- The upright wall round a patrol robot's electronics box, out in the rain.
- Datum: the floor midway between the axles; x left, y rearward, z up.
- Outside: x = ±284, y = −389 to 409, corner radius 41, z = 347 to 500. A roof is welded to its top edge, a flat frame inside its foot. A 1 mm band, with wider holes for the fittings, is glued round the outside from z = 342 to 401.
- Front, z = 373: M16 fittings at x = 0, ±139, ±169.
- Rear, z = 373: M16 at x = ±30, ±169; M22 at x = 80. At z = 450: M22 at x = ±70.
- Front left corner: a scanner's block needs an opening 60 mm along both faces, up to z = 393.
- Each side: an air duct behind the wall from y = −310 to 326, z = 435 upward, held by three M3 screws at y = −295, 8 and 311, z = 418. It passes 15 m³/h, keeps rain out and drains at its floor.
- 50 a year.

One strip of 2 mm 5052, about 2.66 m long, makes the whole wall. It has a single seam, which lies at the back and is welded. The alloy rolls to the 41 mm corners without cracking and welds to the roof.

The ducts need many openings that shed rain. Louvres formed from the sheet itself need no added parts: 18 on each side, in three rows of six, each 82 × 12 mm and standing 4 mm out. They open downward. The lowest row's lower edge lies at z = 435, level with the duct's floor, so water runs out there.

All louvres are alike, so one louvre tool on a turret press makes all 36, and the same set-up punches the 16.5 and 22.5 mm holes for the fittings. This is done while the strip is flat. The corners are rolled afterwards.

The model, in CadQuery:

```python
"""Shell wall."""

from math import sqrt
import cadquery as cq

CLEAR = {2: 2.4, 3: 3.4, 4: 4.5, 5: 5.5, 6: 6.6, 8: 9}  # ISO 273 clearance holes
FRAME_TOP = 342
BOX_HALF, BOX_FRONT, BOX_REAR, BOX_R = 285, -390, 410, 42
DECK_T, BAND_T, WALL_T = 3, 1, 2
DECK_Z = FRAME_TOP + DECK_T
WALL_TOP = 500
SEAM = 0.4
LOUVRE, LOUVRE_PITCH, LOUVRE_ROWS, LOUVRE_COLUMNS, LOUVRE_Y, LOUVRE_Z = (82, 12, 4), (105, 21.5), 3, 6, 8, 441
BAFFLE_SCREW_Y, BAFFLE_SCREW_Z = (-303, 0, 303), 418  # from the middle of the louvres
SENSOR_Z, HEADLAMP_X, SONAR_X, PANEL_HOLE, SWITCH_HOLE = 373, 139, 169, 16.5, 22.5
STOP_AT, MAIN_SWITCH_AT, SOCKET_AT, DOCK_X = (-70, 450), (70, 450), (80, SENSOR_Z), (-30, 30)  # on the rear wall
BLOCK_HALF = 39
BLOCK_H = 47
FOAM_GAP = 2
TAPE_GAP = 1.4
SIDES = (1, -1)

FRONT_HOLES = [(x, SENSOR_Z) for x in (-SONAR_X, -HEADLAMP_X, 0, HEADLAMP_X, SONAR_X)]
REAR_HOLES = [(x, SENSOR_Z) for x in (-SONAR_X, SONAR_X, *DOCK_X)]
REAR_SWITCH_HOLES = [STOP_AT, MAIN_SWITCH_AT, SOCKET_AT]
NOTCH = BLOCK_HALF * sqrt(2) - BOX_R + BAND_T + WALL_T + TAPE_GAP * sqrt(2)  # how far the corner's opening runs into the flat sides
LOUVRES = [(LOUVRE_Y + (column - (LOUVRE_COLUMNS - 1) / 2) * LOUVRE_PITCH[0], LOUVRE_Z + row * LOUVRE_PITCH[1]) for row in range(LOUVRE_ROWS) for column in range(LOUVRE_COLUMNS)]
WALL_FOOT = DECK_Z + FOAM_GAP


def box_body(inset, z0, z1):
    """The box's rounded plan, drawn in by inset, from z0 to z1."""
    return (
        cq.Workplane("XY", origin=(0, (BOX_FRONT + BOX_REAR) / 2, z0))
        .rect(2 * (BOX_HALF - inset), BOX_REAR - BOX_FRONT - 2 * inset)
        .extrude(z1 - z0)
        .edges("|Z")
        .fillet(BOX_R - inset)
    )


def wrap(inset, t, z0, z1):
    """A strip rolled round the box's four corners, with its seam at the back."""
    seam = cq.Workplane("XY", origin=(0, BOX_REAR - 5, z0)).rect(SEAM, 10).extrude(z1 - z0)
    return box_body(inset, z0, z1).cut(box_body(inset + t, z0, z1)).cut(seam)


def sensor_openings(wall):
    for spots, d, y, depth in (
        (FRONT_HOLES, PANEL_HOLE, BOX_FRONT, -4),
        (REAR_HOLES, PANEL_HOLE, BOX_REAR, 4),
        (REAR_SWITCH_HOLES, SWITCH_HOLE, BOX_REAR, 4),
    ):
        wall = wall.cut(cq.Workplane("XZ", origin=(0, y, 0)).pushPoints(spots).circle(d / 2).extrude(depth))
    size = BOX_R + NOTCH
    corner = (
        cq.Workplane("XY")
        .box(size, size, DECK_Z + BLOCK_H + TAPE_GAP - FRAME_TOP, centered=False)
        .translate((BOX_HALF - size, BOX_FRONT, FRAME_TOP))
    )
    return wall.cut(corner)


def louvre_hood(drop):
    """A hood that opens toward -y and falls to its other three sides; drop lowers it to its underside."""
    length, width, height = LOUVRE
    ends = (
        cq.Workplane("XZ")
        .polyline([(-length / 2, -drop), (length / 2, -drop), (length / 2 - height, height - drop), (height - length / 2, height - drop)])
        .close()
        .extrude(width / 2, both=True)
    )
    return (
        cq.Workplane("YZ")
        .polyline([(-width / 2, -drop), (width / 2, -drop), (-width / 2, height - drop)])
        .close()
        .extrude(length / 2, both=True)
        .intersect(ends)
    )


def at_seats(part, seats):
    """Copies of a part at all the seats."""
    solid = part.solids().val()
    return cq.Workplane(obj=cq.Compound.makeCompound([solid.moved(seat) for seat in seats]))


def make_shell_wall():
    seats = [
        cq.Plane(origin=(s * (BOX_HALF - BAND_T), y, z), xDir=(0, s, 0), normal=(s, 0, 0)).location
        for s in SIDES
        for y, z in LOUVRES
    ]
    baffle_screws = (
        cq.Workplane("YZ")
        .pushPoints([(LOUVRE_Y + y, BAFFLE_SCREW_Z) for y in BAFFLE_SCREW_Y])
        .circle(CLEAR[3] / 2)
        .extrude(BOX_HALF, both=True)
    )
    return (
        sensor_openings(wrap(BAND_T, WALL_T, WALL_FOOT, WALL_TOP))
        .cut(baffle_screws)
        .union(at_seats(louvre_hood(0), seats))
        .cut(at_seats(louvre_hood(WALL_T), seats))
    )


result = make_shell_wall()
```
